Each control surface of a model aircraft is moved by a wire rod from a servo arm. This small fitting joins the rod to the arm and lets the user set the rod's length.

- Datum: the arm's upper face. The arm is 1.5 mm thick, with a 2.6 mm hole.
- The rod is 1.2 mm spring wire. It crosses the hole's axis 2.1 mm above the arm.
- The fitting swivels in the arm by up to 45° each way. It must not bind or fall out.
- A stalled servo pushes the rod with up to 22 N, and the rod must not slip.
- The user adjusts the rod from above with a small key.
- Below the arm there is 2.9 mm of room.
- Four go into each aircraft, or 40,000 a year.

All its working faces are round and small, so it is turned from free-cutting brass, which threads cleanly and runs well in a plastic arm.

The body is 4.5 mm across and 6 mm high. A 1.5 mm cross hole passes the wire. An M2 thread from the top meets that hole, so a screw pinches the wire against its floor. Tightened to 0.05 N·m, the screw presses with about 125 N. With friction of 0.15 on both sides, that holds 37 N against the 22 N needed.

Below the body, a 2.5 mm journal turns in the arm's hole. It is 1.7 mm long for a 1.5 mm arm, so a clip can keep it there without squeezing the arm. The clip's groove is 1.9 mm in diameter and 0.55 mm wide. A 1.2 mm collar beyond it backs the clip. The stem ends less than 2 mm below the arm.

The model, in CadQuery:

```python
"""Rod clamp. Swivels in the servo arm, where an E-clip keeps it without binding; its M2 screw pinches the rod, which runs along x.

Its origin is on the underside of the body, 0.1 mm above the arm's upper face: half the journal's play.
"""

import math
import cadquery as cq

CLAMP_D, CLAMP_H, CLAMP_ROD_Z, CLAMP_HOLE, JOURNAL_D, JOURNAL_L = 4.5, 6, 2, 1.5, 2.5, 1.7
CLAMP_THREAD, CLAMP_PITCH, CLAMP_TAP, CLAMP_DRILL = 2, 0.4, 4.1, 4.8
CLIP, CLIP_GROOVE_W, COLLAR_L, COLLAR_CHAMFER = (1.9, 4.5, 0.5), 0.55, 1.2, 0.3  # DIN 6799 1.9: groove, outside, thickness


def drill_point(d):
    return d / 2 / math.tan(math.radians(59))


neck, collar, end = -JOURNAL_L, -JOURNAL_L - CLIP_GROOVE_W, -JOURNAL_L - CLIP_GROOVE_W - COLLAR_L
journal, tap_d, floor = JOURNAL_D / 2, CLAMP_THREAD - CLAMP_PITCH, CLAMP_H - CLAMP_DRILL
clamp = (
    cq.Workplane("XZ")
    .polyline([(0, end), (journal - COLLAR_CHAMFER, end), (journal, end + COLLAR_CHAMFER), (journal, collar), (CLIP[0] / 2, collar), (CLIP[0] / 2, neck),
               (journal, neck), (journal, 0), (CLAMP_D / 2, 0), (CLAMP_D / 2, CLAMP_H), (CLAMP_THREAD / 2, CLAMP_H), (CLAMP_THREAD / 2, CLAMP_H - CLAMP_TAP),
               (tap_d / 2, CLAMP_H - CLAMP_TAP), (tap_d / 2, floor), (0, floor - drill_point(tap_d))])
    .close()
    .revolve(360, (0, 0), (0, 1))
)
rod_hole = cq.Workplane("YZ", origin=(0, 0, CLAMP_ROD_Z)).circle(CLAMP_HOLE / 2).extrude(CLAMP_D, both=True)

result = clamp.cut(rod_hole)
```
